Nitrogen enters a clean chamber through its 1.2 mm stainless ceiling. This fitting joins a gas filter above to a distribution tube below. The datum is the ceiling's upper surface.

- The ceiling has a 13 mm hole, and the joint to it must be gas-tight and permanent.
- The filter screws in from above with a G1/8 male thread, 7 mm long, and seals on a flat face.
- The tube below has a 13 mm bore. Its top edge hangs 2.2 mm under the datum, and it must slip on and off by hand.
- Flow is up to 50 L/min at about 0.05 bar.
- Everything that the gas touches must suit a cleanroom, without sealant or grease.

A thread needs depth that 1.2 mm sheet can't give, so a small turned boss is welded onto the ceiling. It is 304, like the sheet, and turned from 25 mm bar.

The body is 22 mm in diameter, leaving a 4.5 mm rim round the ceiling hole to weld. It stands 16 mm high. The G1/8 thread runs 10 mm down from the top: the filter's 7 mm goes fully home, and 6 mm of plain metal keeps the thread away from the weld's heat. The flat top is the filter's sealing face.

Below, a 12.6 mm spigot extends 12 mm. It centres the boss in the ceiling hole and enters the tube by 9.8 mm, with 0.2 mm clearance all round so that it slides on by hand. The bore is 8.8 mm right through, the thread's core size, so one drill serves both and the spigot keeps a 1.9 mm wall.

The model, in CadQuery:

```python
"""Diffuser boss."""

import cadquery as cq

SEAM = 0.2
DIFFUSER_D = 16
DIFFUSER_WALL = 1.5
BOSS_D = 22
BOSS_H = 16
BOSS_SPIGOT = 12
G18 = 9.73
G18_CORE = 8.8
G18_DEPTH = 10

result = (
    cq.Workplane("XY")
    .circle(BOSS_D / 2)
    .extrude(BOSS_H)
    .faces("<Z")
    .workplane()
    .circle((DIFFUSER_D - 2 * DIFFUSER_WALL - 2 * SEAM) / 2)
    .extrude(BOSS_SPIGOT)
    .faces(">Z")
    .workplane()
    .cboreHole(G18_CORE, G18, G18_DEPTH)
)
```
